To keep a press ram from turning, a 22 mm roller on its head runs between two of these, one on each side, and pushes on either with up to 600 N while it travels 230 mm. They sit on a flat of the round steel housing, 66 mm from the ram axis and 302 mm long, at a slot 40 mm wide and 320 mm long; the roller's 12 mm wide rim runs in that slot, 53.6 to 65.6 mm from the axis, and the ram's head sweeps past at 53.5 mm. A cover over the slot, 44 mm wide, lies 75 mm from the axis, the roller's total play should stay below 0.1 mm and be adjustable at assembly, and 300 pieces are needed a year.

The roller runs inside the housing wall, but the rail can only be fixed outside it. Hence an angle section: one leg reaches 12 mm into the slot and carries the track, the other lies on the flat. That one is 9 mm thick, which brings it level with the cover.

Contact pressure is about 0.418 x √(600 x 210,000 / (11.6 x 11)) = 415 MPa at most, and the roller passes at every stroke. Soft steel would wear there and the play would grow, so the rail is O1, milled, hardened and then ground. A small relief in the inner corner gives the wheel its run-out.

The leg's back stays 0.2 mm off the slot's wall, and five M5 screws pass through 5.5 mm holes. Each rail can therefore be set to the roller, with 0.03 mm a side. The holes are symmetrical along the 300 mm length, so one part turned end for end serves both sides.

The part in build123d (millimetres):

```python
"""Guide rail. An angle section: its leg reaches into the housing's slot and carries the roller.

x = 0 lies on the housing's flat, 66 from the ram axis, and x points outward; y = 0 is the middle of the slot, z = 0 the middle of the rail's length.
"""

from build123d import *

UP = Rot(0, 0, 0)
RIGHT = Rot(90, 90, 0)
CLEAR = {3: 3.4, 4: 4.5, 5: 5.5, 6: 6.6, 8: 9, 10: 11, 12: 13.5, 16: 18}
slip = 0.03  # gap between the roller and each track
guide_l = 300
guide_t = 9
guide_screw_y = 28
guide_leg, guide_edge, guide_relief, guide_relief_depth = 12, 36, 3.175, 0.8
guide_slot = 40
guide_screw_zs = [16 + 67 * i for i in range(5)]
roller_d = 22
guide_back = guide_slot / 2 - 0.2  # room to set the rails to the roller


def outline(points, plane=Plane.XY):
    """A sketch through corners (u, v) or (u, v, radius)."""
    with BuildSketch(plane) as shape:
        with BuildLine():
            Polyline(*[p[:2] for p in points], close=True)
        make_face()
        for u, v, radius in (p for p in points if len(p) == 3):
            fillet(shape.vertices().sort_by_distance((u, v, 0))[0], radius)
    return shape.sketch


def disc(d, z0, z1, places=(UP,), mode=Mode.ADD):
    with Locations(*[p * Pos(0, 0, (z0 + z1) / 2) for p in places]):
        Cylinder(d / 2, z1 - z0, mode=mode)


def drill(places, d, depth):
    """Holes from each place, against its z."""
    disc(d, -depth, 0, places, Mode.SUBTRACT)


def slot(places, w, length, depth):
    """Round-ended slots along each place's y."""
    with BuildSketch(*[Plane(p) for p in places]) as shape:
        SlotOverall(length, w, rotation=90)
    extrude(shape.sketch, -depth, mode=Mode.SUBTRACT)


track = roller_d / 2 + slip
with BuildPart() as part:
    extrude(outline([(-guide_leg, track), (guide_t, track), (guide_t, guide_edge), (0, guide_edge), (0, guide_back), (-guide_leg, guide_back)]), guide_l / 2, both=True)
    slot([Pos(0, guide_back, guide_l / 2) * Rot(0, 0, 45) * Pos(0, guide_relief - guide_relief_depth)], guide_relief, 2 * guide_relief, guide_l)  # grinding relief
    drill([Pos(guide_t, guide_screw_y, z - guide_l / 2) * RIGHT for z in guide_screw_zs], CLEAR[5], guide_t)

result = part.part
```
